On a small drone the user tilts the camera by hand from straight ahead to straight down, and this is the left half of its housing. From the middle of the tilt axis, in mm with x left and y backward, it shares a module 8 x 8 and 2.6 deep (y -0.9 to 1.7) with the right half, joined at x 0; the lens is 5.6 across and reaches y -5, and a flat cable 5 wide leaves backward 1.3 below the axis. A slot 2.4 wide, from x 6.0 to 7.4, carries the tilt pin, and a sprung ridge, 0.3 high, comes down on the side face at x 5.7 and must hold the view every 30°. The travel ends on a ledge 0.6 below the axis, starting 6.1 behind it, and on an upright web 0.6 ahead of the axis that starts 6.45 above it. The yearly need is 200,000.

Two halves let the module be shut in without screws. ABS suits this, since solvent cement bonds it, and each half moulds simply along the tilt axis with the bosses below cut off inside its wall.

The body is half a drum of 5.7 mm radius with 1.1 mm walls. Two bosses behind the module and a rib before it leave it about 0.07 mm of play. The bosses also carry 0.94 mm pegs that line up the other half. Fully round bosses would reach 5.73 mm from the axis at the end wall, where the drum's outside is at 5.62 mm, so they would stand out by 0.11 mm and leave an undercut of about 0.05 mm in the mould. They are therefore cut off at 5.15 mm, in the middle of the drum's wall, and its outside stays plain. The right half's bosses mirror these, so its designer is asked to end them at 5.15 mm too.

A 2.2 mm pin runs out to x 7.2 and turns in the slot with 0.2 mm of play. The hub beside it has four grooves, at 0, 30, 60 and 90°. They deepen outward by 2°, to match the lean of a bent spring, so the ridge bears along its length.

One tab, reaching 7 mm from the axis and 1.2 mm thick, serves both ends of the travel. It lies on the ledge when the lens looks ahead and meets the web when it looks down.

The model, in CadQuery:

```python
"""Camera left."""

import math
import cadquery as cq

TILT = 90
DRAFT, ROUND_DRAFT = 0.6, 1
BARREL_R, BARREL_HALF, BARREL_WALL = 5.7, 5.2, 1.1
TRUNNION_D, TRUNNION_END, TRUNNION_PLAY = 2.4, 7.2, 0.2
CLICK_R = 2.4
CLICK_X = 5.7
CLICK_DEPTH = 0.3
CLICK_STEP = 30
CLICK_LEAN = 2
STOP_TAB_R, STOP_TAB_T = 7, 1.2
MODULE_FRONT = -0.9
MODULE_BACK = 1.7
LENS_D = 5.6
PEG_D, PEG_L, PEG_Y, PEG_Z = 1, 1.5, 3.2, 2.8
FLEX_W, FLEX_DROP = 5, 1.3


def tan(degrees):
    return math.tan(math.radians(degrees))


def cone(r1, r2, length, x=0):
    """A cone along +X that starts at x."""
    return cq.Workplane(obj=cq.Solid.makeCone(r1, r2, length, cq.Vector(x, 0, 0), cq.Vector(1, 0, 0)))


def camera_openings():
    """The hole for the lens and the slot for the flat cable."""
    lens = cq.Workplane("XZ", origin=(0, -3, 0)).circle(LENS_D / 2 + 0.1).extrude(4)
    slot = (
        cq.Workplane("XY")
        .box(FLEX_W + 0.6, 2 * (BARREL_R - MODULE_BACK + 0.2), 1)
        .translate((0, BARREL_R, -FLEX_DROP))
    )
    return lens.union(slot)


def click_groove():
    """A groove along +Y that deepens outwards."""
    groove = cq.Workplane("XZ", origin=(0, TRUNNION_D / 2, 0))
    outer = CLICK_DEPTH + CLICK_R * tan(CLICK_LEAN)
    return (
        groove.polyline([(CLICK_X - CLICK_DEPTH, 0), (CLICK_X, -CLICK_DEPTH), (CLICK_X, CLICK_DEPTH)])
        .close()
        .workplane(offset=-CLICK_R)
        .polyline([(CLICK_X - outer, 0), (CLICK_X, -outer), (CLICK_X, outer)])
        .close()
        .loft(ruled=True)
    )


room = BARREL_HALF - BARREL_WALL
bosses = [(PEG_Y, PEG_Z), (PEG_Y, -PEG_Z)]

half = cone(BARREL_R, BARREL_R - 0.1, BARREL_HALF).edges(">X").chamfer(0.3)

# the tab that ends the tilt both ways
tab = (
    cq.Workplane("YZ")
    .center(STOP_TAB_R - 1, 0)
    .rect(2, STOP_TAB_T)
    .extrude(BARREL_HALF - 0.4, taper=DRAFT)
)
half = half.union(tab)
half = half.cut(cone(BARREL_R - BARREL_WALL, BARREL_R - BARREL_WALL - 0.1, room))
half = half.union(cone(CLICK_R + 0.9, CLICK_R, CLICK_X - BARREL_HALF, BARREL_HALF))

for angle in range(0, TILT + 1, CLICK_STEP):
    half = half.cut(click_groove().rotate((0, 0, 0), (1, 0, 0), angle))

trunnion = (
    cq.Workplane("YZ", origin=(BARREL_HALF, 0, 0))
    .circle((TRUNNION_D - TRUNNION_PLAY) / 2)
    .extrude(TRUNNION_END - BARREL_HALF)
    .edges(">X")
    .chamfer(0.3)
)
half = half.union(trunnion)

# bosses behind the camera module, cut off inside the drum's wall
boss_r = PEG_Y - MODULE_BACK - 0.02
drum = cq.Workplane("YZ").circle(BARREL_R - BARREL_WALL / 2).extrude(BARREL_HALF)
for y, z in bosses:
    boss = cone(boss_r - room * tan(ROUND_DRAFT), boss_r, room).translate((0, y, z))
    half = half.union(boss.intersect(drum))

# a rib before the module
rib_w = room - LENS_D / 2 - 0.3
rib = (
    cq.Workplane("XY")
    .box(rib_w, BARREL_WALL, 5)
    .translate((room - rib_w / 2, MODULE_FRONT - 0.05 - BARREL_WALL / 2, 0))
)
half = half.union(rib).cut(camera_openings())

pegs = (
    cq.Workplane("YZ")
    .pushPoints(bosses)
    .circle(PEG_D / 2 - 0.03)
    .extrude(-PEG_L)
)
half = half.union(pegs).edges("<X").chamfer(0.2)

result = half
```
